You are designing the left half of the cover round a prosthetic ring finger's lower segment. A steel plate inside carries the finger; your part gives it its shape and passes on the pressure of a held handle, up to 86 N shared with the right half. 100 a year, dry use.

Datum: knuckle axis and the finger's mid-plane; x to the right, y back, z along the finger. The plate lies at x -2.5 to -3.1, from the knuckle to the middle joint at y 2.5, z 30. Its twin lies in the right half at x 2.5 to 3.1, and between the two, on the knuckle axis, sits the 5 mm thick toothed sector that turns the finger. The middle joint's pin enters from the left with a 4.04 mm knurled head, 2.6 mm long. The fingertip's tongue, 9.8 mm wide, bends there from 8° to 101° forward.

The knuckle's fork is 12.3 mm wide with a 6.6 mm gap and ears of 4.6 mm radius. Behind them towers rise to z 12.6, with fronts at y 3.1. A 2 mm anchor pin across the towers at y 5.7, z 10 holds the link that bends the fingertip. The link, 2.5 mm thick and 4.2 mm wide, runs in the mid-plane through the finger to its upper pin in the fingertip's tongue, at y -8.4, z 34.1 when the knuckle stands at 0°. The finger swings from 12° back to 78° forward and should come to rest on the towers just past the open end. The next finger's side is 14 mm from the mid-plane.

Since the plate carries the finger, this half only has to locate it and fill out the shape. PETG printed on its side does that without a mould, and a batch of 100 would not pay for one.

The half is 8 mm wide, for a 16 mm finger. A pocket takes the plate with 0.3 mm round its edge and 0.05 mm for glue on its face. A window 10.4 mm wide between the two halves gives the fingertip's tongue 0.3 mm on each side. The cheek that remains is 2.8 mm thick, just enough for the pin's 2.6 mm head, which presses into a 4.0 mm hole.

At the knuckle the side hangs down over the fork with 0.4 mm of play. A 2.9 mm half tongue fills the fork's gap, also 0.4 mm clear. The back of the skirt is cut to the towers' front, turned half a degree past the open end, so the finger meets them on a face and not on an edge. Outer edges are bevelled 0.8 to 1 mm.

The part in FreeCAD (millimetres):

```python
"""Ring proximal left."""

import math
import FreeCAD as App
import Part
from FreeCAD import Vector

WHEEL_T = 5
LENGTH = 30  # proximal length
KNUCKLE_RANGE = (-12, 78)
FORK_W = 12.3
FORK_GAP = 6.6
EAR_R = 4.6
ANCHOR, ANCHOR_R = (5.7, 10), 2.6  # the link's fixed pin
FINGER_W, FINGER_BEVEL, FINGER_BACK_BEVEL = 16, 0.8, 1
WINDOW_W, WINDOW_Z, WINDOW_DROP = 10.4, 16, 12.8
SIDE_PLAY, FORK_PLAY = 0.3, 0.4  # the steel plates guide a finger in its fork, and its printed halves stay clear
TONGUE_W = FORK_GAP - 2 * FORK_PLAY
TONGUE_FRONT_R, TONGUE_ARC, TONGUE_BEVEL = 6.2, 70, 0.7  # the bevels clear the fork's round corners
MID_JOINT_Y = 2.5
PLATE_T, PLATE_FRONT, PLATE_EYE_R = 0.6, -4.5, 3.1  # two plates of hardened strip carry the proximal segment's load
PLATE_NOTCH, PLATE_NOTCH_R = 2.6, 3  # in front of the open finger's anchor pin
PLATE_GLUE = 0.05
PIVOT_HEAD_D = 4


def polar(r, angle):
    return r * math.cos(math.radians(angle)), r * math.sin(math.radians(angle))


def turned(point, angle):
    c, s = polar(1, angle)
    return point[0] * c - point[1] * s, point[0] * s + point[1] * c


def outline(corners):
    """A face in the YZ plane through corners (y, z), or (y, z, radius) where they are rounded."""
    points = [Vector(0, c[0], c[1]) for c in corners]
    count = len(points)
    stations = []
    for i, corner in enumerate(corners):
        p = points[i]
        if len(corner) == 3:
            radius = corner[2]
            a = (points[i - 1] - p).normalize()
            b = (points[(i + 1) % count] - p).normalize()
            half_angle = a.getAngle(b) / 2
            reach = radius / math.tan(half_angle)
            middle = (a + b).normalize() * (radius / math.sin(half_angle) - radius)
            stations.append((p + a * reach, p + middle, p + b * reach))
        else:
            stations.append((p,))
    edges = []
    for i, station in enumerate(stations):
        if len(station) == 3:
            edges.append(Part.Arc(*station).toShape())
        edges.append(Part.LineSegment(station[-1], stations[(i + 1) % count][0]).toShape())
    return Part.Face(Part.Wire(edges))


def across(profile, width):
    """A profile extruded evenly to both sides of the YZ plane."""
    return profile.translated(Vector(-width / 2, 0, 0)).extrude(Vector(width, 0, 0))


def side_edges(part, but):
    """The edges of the two outer faces along X."""
    return [e for e in part.Edges
            if abs(abs(e.CenterOfMass.x) - FINGER_W / 2) < 1e-4 and not but(e.CenterOfMass)]


def plate_outline(play):
    """From the sector to the mid joint, in front of the anchor pin and behind the link's upper pin."""
    pin_y, pin_z = turned(ANCHOR, -KNUCKLE_RANGE[0])
    front, back, top = MID_JOINT_Y - PLATE_EYE_R, MID_JOINT_Y + PLATE_EYE_R, LENGTH + PLATE_EYE_R
    plate = outline([(PLATE_FRONT, -3.6, 4), (3.8, -6.6, 3), (7, -0.5, 6), (5.6, 5.4, 5),
                     (pin_y - PLATE_NOTCH, pin_z + 0.3, PLATE_NOTCH_R),
                     (back + 0.8, pin_z + 6.4, 4), (back, top, PLATE_EYE_R - 0.1), (front, top, PLATE_EYE_R - 0.1),
                     (front, LENGTH - 8.4, 4), (PLATE_FRONT, LENGTH - 13, 4)])
    return plate.makeOffset2D(play)


def proximal_segment():
    """Both halves, with the pivot's head at -x; they are glued round the plates."""
    opening = 0.5 - KNUCKLE_RANGE[0]
    top, sill, tower = LENGTH + 4.3, min(WINDOW_Z, LENGTH - WINDOW_DROP), ANCHOR[0] - ANCHOR_R

    # the back
    back = across(outline([(-12, -6), (14.2, -6), (13.6, 16, 40), (8.4, top + 4), (-12, top + 4)]), FINGER_W)
    back = back.makeChamfer(FINGER_BACK_BEVEL, side_edges(back, but=lambda c: c.y < 5))

    segment = across(outline([(-5.4, 7.3, 3), (5.6, -1.8, 1.6), (16, 1.8), (16, top - 5), (6.5, top, 8),
                              (-3.2, top, 5.5), (-7.1, 18, 36)]), FINGER_W)
    segment = segment.makeChamfer(FINGER_BEVEL, side_edges(segment, but=lambda c: c.z < 6 or c.y > 15))
    segment = segment.common(back)

    # the sides hang down over the fork; the open finger homes on the tower's front
    stop = [turned(p, opening) for p in ((0.5, 4.4), (tower - 0.6, 5.2), (tower, 7), (tower, 12), (tower + 2, 13.6))]
    skirt = outline([(0, -5), (20, -5), (20, 13.2), (12.7, 13.2), (10, 16), *stop[::-1], (0, 0)])
    skirt_w = FORK_W + 2 * FORK_PLAY
    segment = segment.cut(across(skirt, skirt_w))
    segment = segment.cut(Part.makeCylinder(EAR_R + FORK_PLAY, skirt_w, Vector(-skirt_w / 2, 0, 0), Vector(1, 0, 0)))
    segment = segment.removeSplitter()

    window = across(outline([(-9, sill), (-5.2, sill), (-4, sill - 1.6), (-0.5, 12), (12.3, 12), (7.2, LENGTH - 3),
                             (7.2, top + 1), (-9, top + 1)]), WINDOW_W)
    window = window.makeFillet(0.8, [e for e in window.Edges
                                     if abs(e.CenterOfMass.z - sill) < 0.1 and abs(e.CenterOfMass.x) > 1])
    segment = segment.cut(window)

    tongue = Part.Wire([
        Part.Arc(Vector(0, -5.8, 10.2), Vector(0, -6.7, 4.8), Vector(0, -6.45, 0.9)).toShape(),
        *Part.makePolygon([Vector(0, y, z) for y, z in ((-6.45, 0.9), (-5.8, 0.5), (-TONGUE_FRONT_R, 0), (0, 0),
                                                        (-2, 10.2), (-5.8, 10.2))]).Edges,
    ])
    segment = segment.fuse(across(Part.Face(tongue), TONGUE_W))

    rim = [(TONGUE_W / 2, 0), (TONGUE_W / 2, TONGUE_BEVEL - TONGUE_FRONT_R), (TONGUE_W / 2 - TONGUE_BEVEL, -TONGUE_FRONT_R)]
    rim = [Vector(-x, y, 0) for x, y in rim] + [Vector(x, y, 0) for x, y in rim[::-1]]
    rim = Part.Face(Part.makePolygon(rim + rim[:1]))
    segment = segment.fuse(rim.revolve(Vector(0, 0, 0), Vector(1, 0, 0), TONGUE_ARC)).removeSplitter()

    segment = segment.cut(across(plate_outline(SIDE_PLAY), WHEEL_T + 2 * (PLATE_T + PLATE_GLUE)))
    return segment.cut(Part.makeCylinder(PIVOT_HEAD_D / 2, FINGER_W / 2,
                                         Vector(-FINGER_W / 2, MID_JOINT_Y, LENGTH), Vector(1, 0, 0)))


whole = proximal_segment()
shell = whole.common(Part.makeBox(FINGER_W, 60, 60, Vector(-FINGER_W, -20, -20)))

result = shell.removeSplitter()
Part.show(result)
```
